Each arm of a 137 g toy quadcopter stands on one of these; 400,000 are needed a year. Datum: the screw's axis at the arm's flat underside.
- The floor is 46 mm below the datum.
- A 1.7 x 8 mm screw comes up from below and must bite at least 3.5 mm in a boss that starts 0.8 mm above the underside.
- A hole of 2.1 mm, 4.3 mm inboard, stops the leg from turning.
- The foot should touch down at least 25 mm outboard, for a stable stance.
- A flat landing at 10 g puts 3.4 N upward on each foot.
- It must slide over carpet without catching, and bend rather than snap in a crash.
- The owner replaces it with a screwdriver.

The leg has to bend and recover, which suits PP. It is injection moulded and parted along its middle line.

It is one curved bar of constant section, 5.2 x 3.2 mm with round edges. From a flat pad it turns down steeply, then sweeps outward along a gentle shin and touches the floor about 28 mm from the screw. The toe turns up, so it slides over carpet.

The landing bends it most at the end of the pad, 4.5 mm from the screw: 3.4 N x 23 mm / 6.6 mm³ = 12 MPa, well within PP. A long shin also gives the leg some spring.

A 1.8 mm peg enters the arm's hole and stops the leg from turning, so one screw is enough. With 3.2 mm of pad under the arm, the 8 mm screw still bites 4 mm.

The part in CadQuery (millimetres):

```python
"""Leg."""

import math
import cadquery as cq

SEAM_Z = 50
DRAFT = 0.6
LEAD_IN = 0.3  # the chamfer on pilots and their holes
ARM_DEPTH = 4
CLEAR_D = 2.1
LEG_W, LEG_T = 5.2, 3.2
LEG_PAD, PEG_D, PEG_X = 4.5, 1.8, -4.3
LEG_STEEP, LEG_ANKLE, LEG_TOE, LEG_BEND_R, LEG_SHIN_R = 78, 50, 55, 5, 55


def sin(angle):
    return math.sin(math.radians(angle))


def cos(angle):
    return math.cos(math.radians(angle))


def tan(angle):
    return math.tan(math.radians(angle))


def pilot(d, tip, root, lead_in=LEAD_IN):
    """A post with a chamfer at its tip."""
    return (
        cq.Workplane("XZ")
        .moveTo(0, root)
        .lineTo(d / 2 + (tip - root) * tan(DRAFT), root)
        .lineTo(d / 2 + lead_in * sin(DRAFT), tip - lead_in * cos(DRAFT))
        .lineTo(d / 2 - lead_in, tip)
        .lineTo(0, tip)
        .close()
        .revolve(360, (0, 0, 0), (0, 1, 0))
    )


def leg_path():
    """The middle line of a leg: pad, knee, shin and an upturned toe."""
    drop = SEAM_Z - ARM_DEPTH - LEG_T
    straight = (drop - LEG_BEND_R * (2 - cos(LEG_STEEP) - cos(LEG_ANKLE)) - LEG_SHIN_R * (cos(LEG_ANKLE) - cos(LEG_STEEP))) / sin(LEG_STEEP)
    return (
        cq.Workplane("XZ")
        .moveTo(-LEG_PAD, -LEG_T / 2)
        .lineTo(LEG_PAD, -LEG_T / 2)
        .tangentArcPoint((LEG_BEND_R * sin(LEG_STEEP), -LEG_BEND_R * (1 - cos(LEG_STEEP))))
        .line(straight * cos(LEG_STEEP), -straight * sin(LEG_STEEP))
        .tangentArcPoint((LEG_SHIN_R * (sin(LEG_STEEP) - sin(LEG_ANKLE)), LEG_SHIN_R * (cos(LEG_STEEP) - cos(LEG_ANKLE))))
        .tangentArcPoint((LEG_BEND_R * (sin(LEG_TOE) + sin(LEG_ANKLE)), LEG_BEND_R * (cos(LEG_ANKLE) - cos(LEG_TOE))))
        .wire()
    )


def round_end(origin, outward):
    """Half a slot turned about its middle, to close an end of the leg."""
    flat = (LEG_W - LEG_T) / 2
    return (
        cq.Workplane(cq.Plane(origin=origin, xDir=(0, 1, 0), normal=outward))
        .moveTo(0, -LEG_T / 2)
        .lineTo(flat, -LEG_T / 2)
        .threePointArc((LEG_W / 2, 0), (flat, LEG_T / 2))
        .lineTo(0, LEG_T / 2)
        .close()
        .revolve(180, (0, 0, 0), (0, -1, 0))
    )


path = leg_path()
start = (-LEG_PAD, 0, -LEG_T / 2)
toe = path.val().positionAt(1)

leg = (
    cq.Workplane(cq.Plane(origin=start, xDir=(0, 1, 0), normal=(1, 0, 0)))
    .slot2D(LEG_W, LEG_T)
    .sweep(path)
)
# round ends
leg = leg.union(round_end(start, (-1, 0, 0)))
leg = leg.union(round_end(toe, (cos(LEG_TOE), 0, sin(LEG_TOE))))
# peg and screw hole
leg = leg.union(pilot(PEG_D, 1.2, -0.5).translate((PEG_X, 0, 0)))
leg = leg.cut(cq.Workplane("XY").circle(CLEAR_D / 2).extrude(-LEG_T))

result = leg
```
